An outdoor wall box has three covers side by side. Rain gets through the two vertical seams between them. Behind each seam we need a part that leads this water to the floor and ties roof to floor: 40,000 a year, -30 to 60 °C.

Below, x runs from the seam's nominal centre towards the meter and z from the box's rear face.

- Roof and floor are 1.5 mm galvanised steel, 353 mm apart inside. Each has two pegs, 4 mm across and 0.8 high, at x = ±11, z = 100.
- The covers' inner faces lie at z = 133. Their flanges reach back to z = 124.5, between x = -2.3 and 2.5.
- The floor has a drain notch, 9 mm wide, from z = 122 forward. Its front lip is cut away to x = ±12.
- A live horn ends at x = 22.8, z = 111, some 115 mm above the floor. Keep 12.7 mm from it.

Water that passes the seam drips off the cover flanges, so the part is a gutter with both flanges hanging inside it. A channel 19 mm wide leaves them about 5.5 mm at each side. Its edge stands 22.8 - 9.5 = 13.3 mm from the live horn.

The legs are 23 mm high and end at the covers' inner faces. The web lies 13 mm behind the flanges.

At each end the web runs on and folds back into a tab. Folded forward, the lower tab would cover the drain notch. The legs stop 4 mm short of roof and floor, which keeps them clear of these folds. Each tab is 34 x 16 mm, with two 4.5 mm holes that drop over the pegs, so the part needs no welding jig to place it. The flat between the holes takes the spot weld.

It is stamped from 1.5 mm galvanised steel, like the sheets it is welded to. 40,000 a year carry a progressive die for the channel; the tabs are folded on the brake.

The part in FreeCAD (millimetres):

```python
"""Upright. Gutter behind a seam, with a weld tab at each end.
Here z = 0 is the back of the web, 110 mm in front of the box's rear face, and y runs up the seam from half height."""

import FreeCAD as App
import Part
from FreeCAD import Vector

HEIGHT = 356
DEPTH = 130
T, R = 1.5, 1.5  # 16 gauge sheet and its inside bend radius
BEND = T + R
FRONT = T + DEPTH + R  # inner face of the covers
UPRIGHT_W, UPRIGHT_Z, TAB_W, TAB_Z = 19, 110, 34, (90, 106)
PEG_X = 11
PEG_Z = 100
PEG_HOLE = 4.5


def rounded(box, radius):
    """A box centred on y = 0, with its two bottom edges along Y rounded."""
    edges = [e for e in box.Edges
             if abs(e.CenterOfMass.y) < 1e-6 and e.CenterOfMass.z < box.CenterOfMass.z]
    return box.makeFillet(radius, edges)


def channel(width, height, length, t=T, r=R):
    """A bent channel of these outside sizes, along Y and open upwards, centred on x = y = 0."""
    outer = Part.makeBox(width, length, height, Vector(-width / 2, -length / 2, 0))
    inner = Part.makeBox(width - 2 * t, length, height, Vector(t - width / 2, -length / 2, t))
    return rounded(outer, r + t).cut(rounded(inner, r))


UPRIGHT_L = HEIGHT - 2 * T
UPRIGHT_WEB, UPRIGHT_LEG_L = UPRIGHT_W - 2 * BEND, UPRIGHT_L - 8

upright = channel(UPRIGHT_W, FRONT - UPRIGHT_Z, UPRIGHT_LEG_L)

# The end tabs bend down from the same web
tabs = channel(UPRIGHT_L, UPRIGHT_Z - TAB_Z[0] + T, UPRIGHT_WEB)
tabs = tabs.rotated(Vector(0, 0, 0), Vector(1, 0, 0), 180)
tabs = tabs.rotated(Vector(0, 0, 0), Vector(0, 0, 1), 90)
tabs = tabs.translated(Vector(0, 0, T))

plates = [
    Part.makeBox(TAB_W, T, TAB_Z[1] - TAB_Z[0], Vector(-TAB_W / 2, y, TAB_Z[0] - UPRIGHT_Z))
    for y in (-UPRIGHT_L / 2, UPRIGHT_L / 2 - T)
]
upright = upright.multiFuse([tabs] + plates).removeSplitter()

for x in (-PEG_X, PEG_X):
    upright = upright.cut(Part.makeCylinder(
        PEG_HOLE / 2, 2 * UPRIGHT_L, Vector(x, -UPRIGHT_L, PEG_Z - UPRIGHT_Z), Vector(0, 1, 0)))

result = upright
Part.show(result)
```
